The camera frame of a survey drone has a cross tube with a side tube at each end. The part that joins them must hold the cross tube for good, but let the owner slide the side tube for balance and lock it by hand.

Datum is where the two axes cross, at right angles. Both tubes are 25 mm outside. The cross tube ends 15 mm short of the datum. A cable bush, with a 9.9 mm neck 5 mm long, sits on its axis with its flange seated at that same 15 mm, and the neck reaches into a slot in the side tube. Leads pass through the bush.

Ahead of the datum the swinging camera hangers come within 20 mm; inboard there are 80 mm free. Each side tube carries about 0.5 kg, 95 mm ahead, so 15 N and 1.4 N m at 3 g. One shape should serve left and right. That makes 200 a year.

Two crossing sockets, a pinch collar and a seat for the bush make an awkward moulding, and 200 a year would not repay the tool. I sinter it from PA12.

The cross tube goes 29 mm into its branch and is bonded, with an M3 cross bolt as well. The wall at the socket's floor is 2.3 mm thick and holds the bush in a 10.1 mm hole.

The side tube slides in a 25.4 mm bore, 55 mm long, which keeps it straight under the overhang. Only the rear collar is slit. A 2 mm relief cut across its inboard half separates it from the rest, so it can close without straining the bonded branch. An M4 hand screw pinches it through 10 mm wide bosses, 19 mm inboard of the tube's axis.

The shape is the same above and below, so turning it over makes the other hand. Three 32 mm ribs ring the body.

CAD program (FreeCAD, mm):

```python
"""Corner tee. The cross tube comes from -x and is bonded and bolted in. The side tube slides along y; the T screw pinches it in the slit rear collar."""

import FreeCAD as App
import Part
from FreeCAD import Vector

M3_CLEAR = 3.3
EDGE = 0.4  # lead-in of bores and shafts
TUBE_D = 25
SOCKET_PLAY = 0.1
SLEEVE_D = 30
PRINT_PLAY, PRINT_SLIT = 0.4, 2  # sockets of sintered nylon are not reamed; the slit closes the side tube's play, and the bond fills the cross tube's
PRINT_BORE = TUBE_D + PRINT_PLAY
BOSS_D = 9
BOLT_FLATS = 28.8  # over the seats of a cross bolt's head and nut
CROSS_SHORT = 15
CORNER_Y, CORNER_BRANCH, CORNER_RIBS, CORNER_RIB = (-36, 19), 44, (-34, -8, 17), (32, 4)
CORNER_BOLT_X, CORNER_RELIEF_Y, T_SCREW_AT, CORNER_BOSS_H, T_SCREW = -36, -17, (-19, -24), 12, 4
CABLE_BUSH = (8, 10, 6, 12, 1)


def span(width, middle=0):
    return middle - width / 2, middle + width / 2


def bore(point, diameter, z0, z1):
    return Part.makeCylinder(diameter / 2, z1 - z0, Vector(*point, z0))


def rod_x(diameter, x0, x1, y=0, z=0):
    return Part.makeCylinder(diameter / 2, abs(x1 - x0), Vector(min(x0, x1), y, z), Vector(1, 0, 0))


def rod_y(diameter, y0, y1, x=0, z=0):
    rod = Part.makeCylinder(diameter / 2, abs(y1 - y0))
    rod.Placement = App.Placement(Vector(x, min(y0, y1), z), App.Rotation(Vector(1, 0, 0), -90))
    return rod


def block(xs, ys, zs):
    return Part.makeBox(xs[1] - xs[0], ys[1] - ys[0], zs[1] - zs[0], Vector(xs[0], ys[0], zs[0]))


def socket_mouth(at, way, bore=PRINT_BORE):
    """The lead-in of a tube socket that opens toward way."""
    return Part.makeCone(bore / 2 + 2 * EDGE, bore / 2 - 1, 1 + 2 * EDGE, Vector(*at), -Vector(*way))


def boss():
    x, y = T_SCREW_AT
    r = (BOSS_D + 1) / 2
    z = -CORNER_BOSS_H
    a, b, c, d = Vector(0, y + r, z), Vector(x, y + r, z), Vector(x, y - r, z), Vector(0, y - r, z)
    outline = Part.Wire([
        Part.LineSegment(a, b).toShape(),
        Part.Arc(b, Vector(x - r, y, z), c).toShape(),
        Part.LineSegment(c, d).toShape(),
        Part.LineSegment(d, a).toShape(),
    ])
    return Part.Face(outline).extrude(Vector(0, 0, 2 * CORNER_BOSS_H))


tee = rod_y(SLEEVE_D, *CORNER_Y)
tee = tee.fuse(rod_x(SLEEVE_D - 0.4, -CORNER_BRANCH, 0)).removeSplitter()
for y in CORNER_RIBS:
    tee = tee.fuse(rod_y(CORNER_RIB[0], *span(CORNER_RIB[1], y))).removeSplitter()
tee = tee.fuse(boss()).removeSplitter()

cuts = [
    rod_y(PRINT_BORE, *CORNER_Y),
    rod_x(PRINT_BORE, -CORNER_BRANCH, -CROSS_SHORT),
    rod_x(CABLE_BUSH[1] + SOCKET_PLAY, -CORNER_BRANCH, 0),
]
for at, way in (((0, CORNER_Y[0], 0), (0, -1, 0)), ((0, CORNER_Y[1], 0), (0, 1, 0)), ((-CORNER_BRANCH, 0, 0), (-1, 0, 0))):
    cuts.append(socket_mouth(at, way))
cuts.append(block((-CORNER_BRANCH, 0), (CORNER_Y[0], CORNER_RELIEF_Y), span(PRINT_SLIT)))
cuts.append(block((-CORNER_BRANCH, 0), span(PRINT_SLIT, CORNER_RELIEF_Y), span(CORNER_RIB[0])))
cuts.append(bore(T_SCREW_AT, T_SCREW + PRINT_PLAY, -SLEEVE_D, SLEEVE_D))
cuts.append(rod_y(M3_CLEAR, *span(SLEEVE_D), CORNER_BOLT_X))
for y in span(BOLT_FLATS):
    cuts.append(rod_y(BOSS_D - 1, y, 2 * y, CORNER_BOLT_X))
for tool in cuts:
    tee = tee.cut(tool).removeSplitter()

result = tee
Part.show(result)
```
